Background: a survey drone's fuselage is a pod, a wing pylon and a tail boom. This part is its left outer half. 100 are needed a year.

Datum: wing leading edge on the centre line; x left, y aft, z up, in mm.

- Meets the right half on x = 0.
- Runs from the nose fitting at y -272 to the tail fitting at y 725, and ends under the wing at z -9.5.
- Encloses a battery, x ±54, y -187 to -75, z -236 to -165, trays 114 wide between y -203 and 105, at z -168 to -147, and a 20 mm boom tube on z -205.
- Leaves openings for a leg fitting (y -263 to -213, below z -231) and a belly fitting (y -95 to 85, below z -270).
- Takes a 3 mm pressure port at y -255, z -184.
- Stays below z -156 at y 323, where a propeller turns.
- Air pressure 551 Pa; -10 to 40 °C, full sun.

The part is a metre long, light and doubly curved. At 100 a year an injection tool of that size doesn't pay, and laminating takes far more hours, so it is vacuum-formed ABS, 1.5 mm thick, then routed and painted.

At every y and z the flank has just one width, so the half lifts straight off its tool. The pod swells to 93 mm from the centre plane, which clears the battery and trays. Behind it the shell narrows to a boom about 42 mm wide and 48 high for the whole fuselage, round the 20 mm tube. The pylon blends into the pod without a sharp corner.

The edge stops 0.09 mm short of x = 0, so the halves don't bind. Both notches are routed with 6 mm corners. The port's hole is 3.3 mm, for a line of adhesive.

The model, in FreeCAD:

```python
"""Left shell."""

import math

import FreeCAD as App
import Part
from FreeCAD import Vector

BOND = 0.15  # epoxy line
SLIP = 2 * BOND  # play of a bonded seat, across its diameter
SEAM = 0.09  # each half shell stops this far from its parting plane
HULL = [
    (-310, 48, -237, -189, -141),
    (-275, 63, -250, -186, -117),
    (-235, 77, -260, -182, -88),
    (-170, 90, -273, -180, -48),
    (-90, 93, -281, -182, -18),
    (-10, 89, -285, -188, -8),
    (70, 79, -282, -196, -38),
    (140, 61, -267, -201, -95),
    (190, 43, -249, -202, -135),
    (240, 29, -236, -203, -166),
    (310, 26, -233, -204, -176),
    (450, 24, -231, -205, -179),
    (760, 21, -230, -206, -182),
    (900, 20, -230, -206, -182),
]
PYLON_NOSE, PYLON_RAKE, PYLON_TAIL, PYLON_HALF = -8, 0.9, 236, 42  # leading edge at the wing and its run per mm, trailing edge, half thickness
PYLON_FOOT, PYLON_BLEND = -190, 40
HULL_CUTS = [(0, -330, 0), (4, -262, 0), (8, -184, 0), (12, -106, 0), (16, -45, 4), (20, 5, 13), (24, 48, 22), (28, 88, 29), (32, 120, 33), (36, 158, 36), (40, 195, 37), (44, 222, 34), (48, 272, 18), (52, 390, 0), (56, 540, 0), (60, 690, 0), (63, 802, 0)]
BOOM_Z = -205
HULL_FRONT, HULL_REAR, HULL_TOP = -272, 725, -9.5
HULL_WALL = 1.5
BELLY = (-95, 85, -300, -270, 6)  # notch for the belly pan
LEG_NOTCH = (-263, -213, -280, -231, 6)
STATIC_AT, STATIC_D = (-255, -184), 3  # a flush port in each flank, where the pressure hardly changes with incidence


def sin(degrees):
    return math.sin(math.radians(degrees))


def cos(degrees):
    return math.cos(math.radians(degrees))


def box(x0, x1, y0, y1, z0, z1):
    return Part.makeBox(x1 - x0, y1 - y0, z1 - z0, Vector(x0, y0, z0))


def window(y0, y1, z0, z1, corner):
    """A rounded rectangle in the side view, right through the hull."""
    block = box(-100, 100, y0, y1, z0, z1)
    return block.makeFillet(corner, [e for e in block.Edges if e.BoundBox.XLength > 1])


def along(rows, s):
    """The row at station s, on smooth curves through the given rows."""
    k = max(0, min(len(rows) - 2, sum(r[0] <= s for r in rows) - 1))
    before, a, b, after = rows[max(k - 1, 0)], rows[k], rows[k + 1], rows[min(k + 2, len(rows) - 1)]
    h = b[0] - a[0]
    t = (s - a[0]) / h

    def slope(p, q, r, i):
        if p is q or q is r:
            return (r[i] - p[i]) / (r[0] - p[0])
        return ((q[i] - p[i]) / (q[0] - p[0]) * (r[0] - q[0]) + (r[i] - q[i]) / (r[0] - q[0]) * (q[0] - p[0])) / (r[0] - p[0])

    return [(1 + 2 * t) * (1 - t) ** 2 * a[i] + t * t * (3 - 2 * t) * b[i] + h * t * (1 - t) * ((1 - t) * slope(before, a, b, i) - t * slope(a, b, after, i)) for i in range(1, len(a))]


def girth(y, z):
    """The square of the fuselage's half width: an egg-shaped pod and boom, blended into the pylon. Negative outside the side view."""
    half, keel, widest, crown = along(HULL, y)
    pod = half**2 * (1 - ((z - widest) / ((crown if z > widest else keel) - widest)) ** 2)
    nose = PYLON_NOSE + PYLON_RAKE * z
    u = min((y - nose) / (PYLON_TAIL - nose), 1.3)
    pylon = PYLON_HALF**2 * u * (1 - u) * (1 - 0.7 * min(u, 1)) / 0.174 - max(PYLON_FOOT - z, 0) ** 2 - 2 * max(z, 0) ** 2
    blend = max(1 - abs(pod - pylon) / PYLON_BLEND**2, 0)
    return max(pod, pylon) + blend**3 * PYLON_BLEND**2 / 6


def on_hull(y, z):
    """The point of the fuselage's flank at y and z, and the way that it looks."""
    x = math.sqrt(max(girth(y, z), 0))
    way = Vector(x, (girth(y - 0.1, z) - girth(y + 0.1, z)) / 0.4, (girth(y, z - 0.1) - girth(y, z + 0.1)) / 0.4)
    return Vector(x, y, z), way.normalize()


def hull_section(y, lean, count=28):
    """Points and normals from keel to crown on the left half of a section."""
    spot = lambda s: (y + s * sin(lean), BOOM_Z + s * cos(lean))
    ends = []
    for step in (-4, 4):
        s = 0
        for _ in range(24):
            while girth(*spot(s + step)) > 0:
                s += step
            step /= 2
        ends.append(s + 4 * step)
    return [on_hull(*spot(ends[0] + (ends[1] - ends[0]) * (1 - cos(180 * k / count)) / 2)) for k in range(count + 1)]


def spline(points):
    curve = Part.BSplineCurve()
    curve.interpolate(Points=points, Parameters=[float(k) for k in range(len(points))])
    return curve.toShape()


def both_sides(left):
    """A closed outline from its left half."""
    return Part.Wire([spline(left), spline([Vector(-p.x, p.y, p.z) for p in left[::-1]])])


def hull(depth=0.0):
    """Pod, pylon and boom as one solid, depth under the outer face."""
    wires, last = [], HULL_CUTS[-1][0]
    for k in range(last + 1):
        y, lean = along(HULL_CUTS, k)
        left = [point - normal * depth for point, normal in hull_section(y, lean)]
        wires.append(both_sides([Vector(p.x, y, p.z) for p in left] if k in (0, last) else left))
    return Part.makeLoft(wires, True, False, False, 8)


def static_port():
    spot, way = on_hull(*STATIC_AT)
    return Part.makeCylinder((STATIC_D + SLIP) / 2, 4, spot + way, way * -1)


shell = hull().common(box(SEAM, 100, HULL_FRONT, HULL_REAR, -300, HULL_TOP))
shell = shell.cut(hull(HULL_WALL))
for notch in (LEG_NOTCH, BELLY):
    shell = shell.cut(window(*notch))
shell = shell.cut(static_port())

result = shell
Part.show(result)
```
